- Job: hold the fixed end of a mower's lift actuator on an upright steel face of the chassis.
- Datum: pin centre. The steel face is 48 mm behind it; its flat part runs from 15 mm above the pin to 65 mm below.
- The actuator ends in a fork 20 mm wide with a 9 mm slot. The slot's bottom is 14 mm ahead of the pin. The pin is a 10 mm shoulder screw across the fork.
- Load: up to 3,500 N, pushing straight at the steel face.
- Motion: the fork tilts by less than 1° as the deck rises.
- 300 a year; rain, mud and washing. It may be welded on.

An 8 mm plate leaves 0.5 mm on each side in the 9 mm slot, enough for the scatter of a welded part. On the 10 mm pin it gives a bearing stress of 3,500 / (10 × 8) = 44 MPa, which plain S235 takes easily.

The nose is a 13 mm radius about the pin, so it stays 1 mm short of the slot's bottom. From there the sides widen to 30 mm at the weld. That is all the flat face offers above the pin, where its bend begins. The root then sees only 15 MPa.

The outline is laser-cut. The hole is reamed to 10.1 mm, because a cut edge would be too rough and tapered for a pin that carries the whole lift. The plate is welded on and powder coated, with the pin's faces masked.

CAD program (build123d, mm):

```python
"""Actuator lug, drawn lying flat: the pin's axis is z, y points up on the mower, and the steel face is at x = -48."""

from build123d import *

STEP_T = 5
STEP_Z = 325
STEP_X = (-198, -162, -88)
STEP_FACE = STEP_X[2] + 2 * STEP_T
LINK_T = 8
EYE_R = 13
ACTUATOR_Z = 300
ACTUATOR_X = (-30, 262)
PIN_HOLE = 10.1


def holes(d, places):
    """Sketch feature: round holes."""
    for x, y in places:
        add(Face(Wire.make_circle(d / 2, Plane((x, y, 0)))), mode=Mode.SUBTRACT)


reach, half = STEP_FACE - ACTUATOR_X[0], STEP_Z - 2 * STEP_T - ACTUATOR_Z
with BuildPart() as lug:
    with BuildSketch():
        Circle(EYE_R)
        Polygon((reach, -half), (0, -EYE_R), (0, EYE_R), (reach, half), align=None)
        holes(PIN_HOLE, [(0, 0)])  # reamed
    extrude(amount=LINK_T)

result = lug.part
```
